The filler caps on a drone's spray tank must not leak when the liquid sloshes or the aircraft tilts. Design the seal between cap and neck.

The neck's rim is a flat ring, 82 mm inside and 88 mm outside. The cap has a flat-bottomed recess, 86.7 mm across and 2 mm deep, in which the seal should stay when the cap is off. Cap and neck share a 3 mm pitch thread. When the cap is tight, 2.1 mm remains between the rim and the recess's floor.

People close it by hand, often in wet gloves, many times a day. Pressure is only the liquid's own head, because the cap is vented. The liquid is diluted crop chemicals. 2,000 a year.

A hand-tightened cap needs a soft seal, so this is a flat ring of closed-cell EPDM sponge. Closed cells do not soak up the chemicals.

The ring is 3 mm thick. In the 2.1 mm space it is squeezed by 30%, which takes 0.9 mm of travel, or about a third of a turn of the cap.

Its outside is 87.5 mm, 0.8 mm more than the recess, so it grips there without glue and can be replaced by hand. Its inside is 76 mm, which overlaps the rim's inner edge by 3 mm all round. The sealing band is then 2.35 mm wide, from the rim's inner edge to the recess's wall.

It is cut from sheet by laser. The shape is flat, and 2,000 rings a year need no mould.

The model, in build123d:

```python
"""Cap seal. Closed-cell EPDM sponge, which a hand squeezes by 30 %"""

from build123d import *

NECK_BORE = 74
CAP_SEAL_T = 3
CAP_SEAT = (86.7, 2)


def profile(points, plane=Plane.XY, radius=0):
    if sum(a[0] * b[1] - a[1] * b[0] for a, b in zip(points, points[1:] + points[:1])) < 0:
        points = points[::-1]
    with BuildSketch(plane) as sketch:
        Polygon(*points, align=None)
        if radius:
            fillet(sketch.vertices(), radius)
    return sketch.sketch


def turned(points, axis=Axis.Z, mode=Mode.ADD):
    """Revolves (diameter, position) points about z or x."""
    outline = profile([(d / 2, s) for d, s in points], Plane.XZ) if axis == Axis.Z else profile([(s, d / 2) for d, s in points], Plane.XZ.rotated((45, 0, 0)))
    revolve(outline, axis, mode=mode)


outside = CAP_SEAT[0] + 0.8
inside = NECK_BORE + 2
thickness = CAP_SEAL_T

with BuildPart() as piece:
    turned([(inside, 0), (outside, 0), (outside, thickness), (inside, thickness)])

result = piece.part
```
